On a wafer rinser's bowl, two plastic spray manifolds are screwed onto flat steel pads. Something must seal each joint.

Lengths are from the front end of the joint, widths from its centre line.
- Both faces are flat, 40 mm wide and 196 mm long.
- Eight nozzles stand in a row on the centre line, the first at 43 mm, then every 18 mm. They reach through a slot in the pad, 20 mm wide, from 33 to 179 mm.
- M4 screws, 15 mm to each side, at 16, 70, 124 and 178 mm.
- Inside: spray of deionized water, or nitrogen at 80 °C, barely above room pressure.
- It must shed no particles and leave no pocket where water stays.
- The manifolds come off for service.
- Needed: 400 a year.

Low pressure, heat and clean water call for a soft flat gasket. Silicone sheet stands 80 °C and seals with little force, which suits a plastic manifold on M4 screws.

The outline is that of the joint, 40 × 196 mm, with 2 mm corners. Instead of eight round holes, one slot of 20 × 146 mm matches the pad's. Separate holes would leave bridges of rubber across the opening, where water could sit.

Eight 4.5 mm holes pass the screws. Between slot and hole there is 2.75 mm of rubber, and as much between hole and outer edge, so the screws lie in the middle of the sealing band.

The sheet is 2 mm thick and is drawn down to 1.7 mm, a squeeze of 15 %. It is cut flat in one stroke.

CAD program (build123d, mm):

```python
"""Manifold gasket."""

from build123d import *

CLEAR = {3: 3.4, 3.5: 3.9, 4: 4.5, 5: 5.5, 6: 6.6, 8: 9}
SPRAY_W = 40
SPRAY_D0 = 32
SPRAY_D1 = 228
GASKET_T = 2
NOZZLES = 8
NOZZLE_D0 = 75
NOZZLE_PITCH = 18
NOZZLE_SLOT = 20
SPRAY_SCREW_X, SPRAY_SCREW_DS = 15, (48, 102, 156, 210)
UNDER = (Align.CENTER, Align.CENTER, Align.MAX)
SIDES = (-1, 1)
HERE = Location()


def drill(seats, d, depth, place=HERE):
    """Holes from each seat down its axis, in the piece that stands at place."""
    with Locations(*[place.inverse() * s for s in seats]):
        Cylinder(d / 2, depth, align=UNDER, mode=Mode.SUBTRACT)


def block(w, h, z0, z1, at=(0, 0), r=0, mode=Mode.ADD):
    with BuildSketch(Plane((*at, z0))) as sketch:
        RectangleRounded(w, h, r) if r else Rectangle(w, h)
    extrude(sketch.sketch, amount=z1 - z0, mode=mode)


def slot(length, width, plane=Plane.XY, angle=0):
    with BuildSketch(plane) as sketch:
        SlotOverall(length, width, rotation=angle)
    return sketch.sketch


SPRAY_L = SPRAY_D1 - SPRAY_D0
NOZZLE_SEATS = [Pos(0, NOZZLE_D0 - SPRAY_D0 + k * NOZZLE_PITCH, 0) for k in range(NOZZLES)]
SPRAY_SCREW_SEATS = [Pos(s * SPRAY_SCREW_X, d - SPRAY_D0, 0) for d in SPRAY_SCREW_DS for s in SIDES]
FLIP = Rot(180, 0, 0)


def nozzle_slot(wide, pad=HERE):
    """One opening along a row of nozzles, without bridges where water could sit."""
    span = (NOZZLES - 1) * NOZZLE_PITCH
    return slot(span + wide, wide, Plane(pad * NOZZLE_SEATS[0] * Pos(0, span / 2, 0)), 90)


with BuildPart() as p:
    block(SPRAY_W, SPRAY_L, 0, GASKET_T, (0, SPRAY_L / 2), r=2)
    extrude(nozzle_slot(NOZZLE_SLOT), amount=GASKET_T, mode=Mode.SUBTRACT)
    drill([s * FLIP for s in SPRAY_SCREW_SEATS], CLEAR[4], GASKET_T)

result = p.part
```
